- A pair of these, 44 mm apart, carries a 610 g sensor pod under a solar drone's wing and also shapes the wing there. 4 a year.
- Datum: section nose, y aft, z up, mm.
- Section arcs (radius/turn): upper 4/40°, 28/24°, 85/13.5°, 400/18.8°, 1550; lower 4/52°, 16/25°, 130/10°, 500/5.2°, then straight.
- Pod: two M3 screws per rib, square to the underside at y = 68 and 198. It must not press on the 0.05 film beside the rib.
- Spar: 26.2 diameter at (90, 8); 0.5 caps reach 37° either side of top and bottom.
- Nose wedge from y = 3 to (9.5, 0); stringer 4 × 3 on top, ending at y = 31; flush 0.3 shell to y = 31.
- Trailing edge: sloped joint, y = 295 on top to 275 below.
- Leads pass at y = 120 to 130, z = 6 to 12, at y = 150 to 153, z = 13, and at (211, 6).
- Load: 18 N on the pair at 3 g, centred at y = 90.

The screws enter edgewise, so they set the thickness. A 4.2 mm hole for a bonded M3 bush in 6 mm plywood leaves 0.9 mm each side. That is thin, and crossed plies don't stop an edge from splitting between them. But a bush bonded into a drilled hole doesn't wedge them apart, and the load is small. The front screws take most of it, 18 × (198 − 90) / (198 − 68) / 2 = 7.5 N each, which is 0.2 MPa in the 38 mm² of glue round a bush 3 mm long.

The outline is cut on the laser; the two holes, 6 mm deep, are then drilled in a jig, square to the underside.

From y = 31.5 to 272 the lower edge stands 0.6 mm proud of the section. The pod therefore bears on wood and clears the film.

Two slots save weight and pass leads: 50 × 20 mm behind the spar, for those at y = 150 to 153, and 48 × 10 mm further aft, for those at y = 211. Between them stands an 8 mm web, and the rear screw goes into its foot. An 18 mm hole takes the other leads, and a 14 mm hole ahead of the spar saves a little more.

CAD program (CadQuery, mm):

```python
"""Payload rib. A hard point for the sensor pod: its rail stands through the covering and holds two threaded bushes."""

import math
import cadquery as cq

WING_UPPER = [(4, 40), (28, 24), (85, 13.5), (400, 18.8), (1550, 5.45)]  # radius and turn of each arc, from the nose
WING_LOWER = [(4, 52), (16, 25), (130, 10), (500, 5.2)]
NOSE_Y, SHELL_Y, EDGE_Y = 3, 31, 295  # where the ribs start, the leading edge shell ends and the ribs end
NOTCH_Y = 9.5  # the nose strip is let into a notch in each rib
SCARF = 20  # length of the glue joint between a rib and its trailing edge
LIGHTENING = [(169, 8.4, 50, 20), (226, 5.5, 48, 10)]  # y, z, length, height
STRINGER_W, STRINGER_H = 4, 3
SHELL_T = 0.3
SPAR_Y = 90
SPAR_Z = 8
SPAR_D = 26.2
CAP_T, CAP_ARC, CAP_ANGLES = 0.5, 34, (20, -20, 160, 200)
GLUE = 0.2  # play across a bonded seat in a cut or drilled hole; printed seats have it on each side
FRONT_DUCT = (54, 7, 14)
REAR_DUCT = (125, 9, 18)
RAIL_W = 6
RAIL_Y = (SHELL_Y + 0.5, 272)
RAIL_PROUD = 0.6
RAIL_INSERTS = (68, 198)
INSERT_D, INSERT_DEPTH = 4, 6  # the hole for an M3 insert or threaded bush


def sin(degrees):
    return math.sin(math.radians(degrees))


def cos(degrees):
    return math.cos(math.radians(degrees))


def solve(function, low, high):
    """Where a function that changes sign between low and high is zero."""
    rising = function(high) > function(low)
    for _ in range(50):
        middle = (low + high) / 2
        low, high = (low, middle) if (function(middle) > 0) == rising else (middle, high)
    return middle


class Aerofoil:
    """A section of tangent arcs that run out straight. s is measured round it from the nose, positive over the top."""

    def __init__(self, upper, lower):
        self.arcs = {1: upper, -1: lower}

    def point(self, s, out=0):
        side, y, z, heading, left = 1 if s >= 0 else -1, 0, 0, 90, abs(s)
        for radius, turn in self.arcs[side]:
            turn = min(turn, math.degrees(left / radius))
            y += radius * (sin(heading) - sin(heading - turn))
            z += radius * (cos(heading - turn) - cos(heading))
            heading, left = heading - turn, left - radius * math.radians(turn)
        return y + left * cos(heading) - out * sin(heading), side * (z + left * sin(heading) + out * cos(heading))

    def s(self, y, side=1):
        return side * solve(lambda s: self.point(side * s)[0] - y, 0, 400)

    def at(self, y, side=1, out=0):
        return self.point(self.s(y, side), out)

    def stretches(self, s0, s1):
        """Start, end and radius (None where it is straight) of each stretch between s0 and s1."""
        whole = []
        for side, arcs in self.arcs.items():
            s = arcs[0][0] * math.radians(arcs[0][1])
            for radius, turn in arcs[1:]:
                end = s + radius * math.radians(turn)
                whole.append((*sorted((side * s, side * end)), radius))
                s = end
            whole.append((*sorted((side * s, side * 400)), None))
        whole.append((max(b for a, b, _ in whole if b < 0), min(a for a, b, _ in whole if a > 0), self.arcs[1][0][0]))
        whole.sort(key=lambda stretch: stretch[0])
        return [(max(a, s0), min(b, s1), radius) for a, b, radius in whole if min(b, s1) - max(a, s0) > 1e-6]

    def trace(self, sketch, s0, s1, out=0):
        """Draw on along the aerofoil from s0, where the sketch has come to, as far as s1."""
        stretches = self.stretches(min(s0, s1), max(s0, s1))
        if s1 < s0:
            stretches = [(b, a, radius) for a, b, radius in reversed(stretches)]
        for a, b, radius in stretches:
            if radius:
                sketch = sketch.threePointArc(self.point((a + b) / 2, out), self.point(b, out))
            else:
                sketch = sketch.lineTo(*self.point(b, out))
        return sketch

    def band(self, s0, s1, inner, outer):
        """The section of a skin that lies on the aerofoil."""
        sketch = self.trace(cq.Workplane("YZ").moveTo(*self.point(s0, inner)), s0, s1, inner)
        return self.trace(sketch.lineTo(*self.point(s1, outer)), s1, s0, outer).close()

    def face(self, front, rear, scarf=0):
        """The aerofoil between two stations; a scarf undercuts the rear edge."""
        lower_rear = self.s(rear - scarf, -1)
        sketch = self.trace(cq.Workplane("YZ").moveTo(*self.at(front)), self.s(front), self.s(rear))
        return self.trace(sketch.lineTo(*self.point(lower_rear)), lower_rear, self.s(front, -1)).close()

    def rebate(self, top, under, depth):
        """The room of a leading edge shell that lies flush, and of all that is outside it."""
        return self.band(self.s(under, -1), self.s(top), -depth, 1)


WING = Aerofoil(WING_UPPER, WING_LOWER)

STRINGER_EDGES = [WING.at(y, 1, -SHELL_T) for y in (SHELL_Y, SHELL_Y - STRINGER_W)]
STRINGER_NOTCH = [(y, z + 1) for y, z in STRINGER_EDGES] + [(y, z - STRINGER_H) for y, z in STRINGER_EDGES[::-1]]
NOSE_NOTCH = [
    (NOTCH_Y, 0),
    WING.at(NOSE_Y, 1, -SHELL_T),
    WING.at(NOSE_Y, 1, 1),
    (0, 0),
    WING.at(NOSE_Y, -1, 1),
    WING.at(NOSE_Y, -1, -SHELL_T),
]


def cap_notches(reach):
    radius = SPAR_D / 2 + CAP_T + GLUE / 2
    spar = cq.Workplane("YZ", origin=(0, SPAR_Y, SPAR_Z))
    sides = spar.rect(2 * radius * sin(reach), 4 * radius).extrude(RAIL_W, both=True)
    return spar.circle(radius).extrude(RAIL_W, both=True).intersect(sides)


def rib(thickness):
    """A wing rib, rebated for the shell, notched for its strips and keyed on the spar's caps."""
    cap_reach = max(CAP_ANGLES[:2]) + CAP_ARC / 2 + 1
    section = cq.Workplane("YZ")
    body = (
        WING.face(NOSE_Y, EDGE_Y, scarf=SCARF)
        .extrude(thickness / 2, both=True)
        .cut(WING.rebate(SHELL_Y, SHELL_Y, SHELL_T).extrude(thickness, both=True))
        .cut(section.polyline(NOSE_NOTCH).close().extrude(thickness, both=True))
        .cut(section.polyline(STRINGER_NOTCH).close().extrude(thickness, both=True))
        .cut(section.moveTo(SPAR_Y, SPAR_Z).circle(SPAR_D / 2 + GLUE / 2).extrude(thickness, both=True))
        .cut(cap_notches(cap_reach))
    )
    for y, z, d in (FRONT_DUCT, REAR_DUCT):
        body = body.cut(section.moveTo(y, z).circle(d / 2).extrude(thickness, both=True))
    for y, z, length, height in LIGHTENING:
        body = body.cut(section.moveTo(y, z).slot2D(length, height).extrude(thickness, both=True))
    return body


def underside(y, out=0):
    """A place on the wing's lower surface, with z pointing out of it."""
    point, below = cq.Vector(0, *WING.at(y, -1, out)), cq.Vector(0, *WING.at(y, -1, out + 1))
    return cq.Plane(origin=point, xDir=(1, 0, 0), normal=below - point)


rail = WING.band(WING.s(RAIL_Y[1], -1), WING.s(RAIL_Y[0], -1), -1, RAIL_PROUD).extrude(RAIL_W / 2, both=True)
piece = rib(RAIL_W).union(rail)
for y in RAIL_INSERTS:
    piece = piece.cut(cq.Workplane(underside(y, RAIL_PROUD)).circle((INSERT_D + GLUE) / 2).extrude(-INSERT_DEPTH))

result = piece
```
